The right-hand idler wheel also drives a fertiliser meter through a chain. We need the piece that takes the drive from the wheel out to the chain sprocket, 300 a year.

Measure outward from the idler's outer face.
- The idler has a 51.98 mm bore, an 80 mm hub face and three M6 threads on a 33 mm radius.
- Inside the bore, the fixed axle's bolt head ends 2.6 mm below the face. It stands still while your part turns.
- The idler's outer bearing has no other cover.
- The track's edge is at 54 mm.
- The sprocket is 6 mm thick with a 34.3 mm bore. Its inner face must sit at 81 mm, and it is welded on. It has holes through which the M6 bolts are tightened.

The meter takes up to 30 N m, a chain pull of 590 N. Mud and water reach the part constantly.

The sprocket must stand well outside the track, so this is a flanged stub shaft that also serves as the bearing's cover. I turn it from S235, which welds readily to the sprocket.

A 51.9 mm spigot, 2 mm long, centres it in the idler's bore. The 80 × 8 mm flange covers the hub's face and has three 6.6 mm holes. At 30 N m the torque puts only 300 N on each bolt. The chain also tilts the flange with 50 N m, which adds up to 1000 N of tension, still little beside the 9 kN to which an M6 bolt of grade 8.8 is tightened.

A 40 mm shank runs out to 81 mm, where a shoulder sets the sprocket's position. The 34 mm end goes through the sprocket and stands 5 mm beyond it, which leaves room for the weld. The chain pulls 84 mm outside the idler's face and gives 50 N m, small for a 40 mm shank. That diameter also leaves 7 mm beside the bolt heads.

The shank is solid, so no water gets in through it. Water would creep between dry faces of flange and idler, so the flange is fitted on a bead of silicone sealant. The bead runs round the spigot, inside the three bolts, and so also stops water that comes in through their holes. A recess in the spigot end, 24 mm wide and 6 mm deep, keeps the turning hub 6.6 mm clear of the fixed bolt head's end and 2.7 mm clear of its corners, which measure 18.5 mm across.

The recess is no wider because one as wide as the shank would leave only a ring 4 mm thick to join shank and flange. The 50 N m would bend this ring to about 70 MPa, back and forth at every turn, and its sharp corners about double that. Turned S235 endures some 150 MPa, so almost nothing would be left in reserve. With the 24 mm recess the flange is 10 mm thick where the shank meets it, which brings the 70 MPa down to about 11, and the corners to about 22.

CAD program (OpenSCAD, mm):

```openscad
// Drive hub.

$fn = 96;
eps = 0.01;

lead = 0.5;  // lead-in on every end, shoulder and mouth
start = -2;

spigot_d = 51.9;
flange_d = 80;
flange_length = 8;
shank_d = 40;
shank_length = 73;
end_d = 34;
end_length = 11;

recess_d = 24;
recess_depth = 6;

hub_bolt_d = 6.6;
hub_bolt_radius = 33;
hub_bolt_count = 3;

shank_end = flange_length + shank_length;
top = shank_end + end_length;

// The recess clears the axle's bolt head, and is narrower than the shank to keep the flange thick at its root
// The flange is fitted on a bead of sealant inside the bolts; it is not drawn
drive_hub_form = [
    // outside, as (radius, z)
    [spigot_d / 2 - lead, start],
    [spigot_d / 2, start + lead],
    [spigot_d / 2, 0],
    [flange_d / 2 - lead, 0],
    [flange_d / 2, lead],
    [flange_d / 2, flange_length - lead],
    [flange_d / 2 - lead, flange_length],
    [shank_d / 2, flange_length],
    [shank_d / 2, shank_end - lead],
    [shank_d / 2 - lead, shank_end],
    [end_d / 2, shank_end],
    [end_d / 2, top - lead],
    [end_d / 2 - lead, top],
    [0, top],
    // inside
    [0, start + recess_depth],
    [recess_d / 2, start + recess_depth],
    [recess_d / 2, start + lead],
    [recess_d / 2 + lead, start]
];

module hub_bolts() {
    for (k = [0 : hub_bolt_count - 1])
        rotate([0, 0, 90 + 360 * k / hub_bolt_count])
            translate([hub_bolt_radius, 0, -eps])
                cylinder(d = hub_bolt_d, h = flange_length + 2 * eps);
}

difference() {
    rotate_extrude() polygon(drive_hub_form);
    hub_bolts();
}
```
